Each motor of a racing quadcopter must lean 5° forward on its flat arm. This seat goes between them, at all four arm tips: 8,000 a year. Angles are from the aircraft's left, seen from above.

**Arm side.** A flat pad, 28 mm across. Two M2.5 × 8 screws come up through 4 mm of arm, 10.5 mm from the centre, on a line at 123°, 57°, 30° or 150°, depending on the tip. Every tip also has a 2.7 mm hole 7 mm out at 45°.

**Motor side.** Foot 27.9 mm across with M3 threads at ±9.5 mm sideways and ±8 mm fore and aft, 3.2 mm deep. A spigot 8.5 mm across and 0.6 mm high; the shaft's end, with its clip, reaches 2.8 mm below the foot. The foot has open windows, 8 mm wide, on its diagonals.

**Load.** 4.5 N of lift and 0.07 N m of torque. It must be impossible to fit backwards.

One pattern for four tips saves three set-ups and any mix-up in the store. So the wedge has eight tapped M2.5 holes, a pair for each line, and each tip uses two. It is milled from 6061, which holds threads in a few millimetres.

The holes repeat after half a turn, so by themselves they'd allow it to sit backwards. A 2.5 mm dowel pressed in at 45° enters the arm's hole in only one position.

The height is 4.5 mm in the middle, falling to about 3.3 mm at the front edge. The motor screws decide this. Their heads sit in 6 mm pockets from below, under a 1.8 mm floor. At the front screw the wedge is 3.8 mm high, which leaves 2.0 mm for a 1.65 mm head. An M3 × 5 screw then fills the foot's 3.2 mm of thread. At the front tips, one arm screw ends up to 0.35 mm above the seat, in a window of the foot.

An 8.7 mm bore takes the spigot and clears the shaft's clip. The scalloped rim is 28.5 mm across.

The part in build123d (millimetres):

```python
"""Motor wedge."""

import math
from build123d import *

M3_CLEAR = 3.2
M25 = 2.5
FRONT_SCREW_ANGLE, REAR_SCREW_ANGLE = 123, 30  # the line of a wedge's two screws; at its thin front the tip stands in a vent of the motor's base, clear of the wall
TILT = 5
WEDGE_D, WEDGE_H, WEDGE_FLOOR, WEDGE_BORE, WEDGE_SINK = 28.5, 4.5, 1.8, 8.7, 6
SCALLOPS, SCALLOP_R, SCALLOP_DEPTH = 12, 2.2, 1.2
WEDGE_SCREW_R, WEDGE_SCREW_ANGLES = 10.5, [turn + a for turn in (0, 180) for a in (REAR_SCREW_ANGLE, 180 - FRONT_SCREW_ANGLE, FRONT_SCREW_ANGLE, 180 - REAR_SCREW_ANGLE)]  # one wedge suits all four arm tips
PIN_R = 7
PIN_ANGLE = 45
PIN_SEAT_D = 2.48
MOTOR_HOLES = [(9.5, 0), (0, 8), (-9.5, 0), (0, -8)]  # the 16 x 19 mm M3 cross of 22 mm motors
HANGING = (Align.CENTER, Align.CENTER, Align.MAX)


def polar(r, angle, about=(0, 0)):
    return about[0] + r * math.cos(math.radians(angle)), about[1] + r * math.sin(math.radians(angle))


SEAT = Location((0, 0, WEDGE_H), (TILT, 0, 0))  # the motor's mounting face on its wedge


def wedge_outline():
    with BuildSketch() as sketch:
        Circle(WEDGE_D / 2)
        with PolarLocations(WEDGE_D / 2 + SCALLOP_R - SCALLOP_DEPTH, SCALLOPS, 180 / SCALLOPS):
            Circle(SCALLOP_R, mode=Mode.SUBTRACT)
    return sketch.sketch


with BuildPart() as part:
    extrude(wedge_outline(), 2 * WEDGE_H)
    split(bisect_by=Plane(SEAT), keep=Keep.BOTTOM)
    with Locations(*[polar(WEDGE_SCREW_R, a) for a in WEDGE_SCREW_ANGLES]):
        Hole(M25 / 2)
    with Locations(polar(PIN_R, PIN_ANGLE)):
        Hole(PIN_SEAT_D / 2)
    with Locations(SEAT):
        Hole(WEDGE_BORE / 2)
    with Locations(*[SEAT * Pos(x, y, -WEDGE_FLOOR) for x, y in MOTOR_HOLES]):
        Hole(M3_CLEAR / 2)
        Cylinder(WEDGE_SINK / 2, 2 * WEDGE_H, align=HANGING, mode=Mode.SUBTRACT)

result = part.part
```
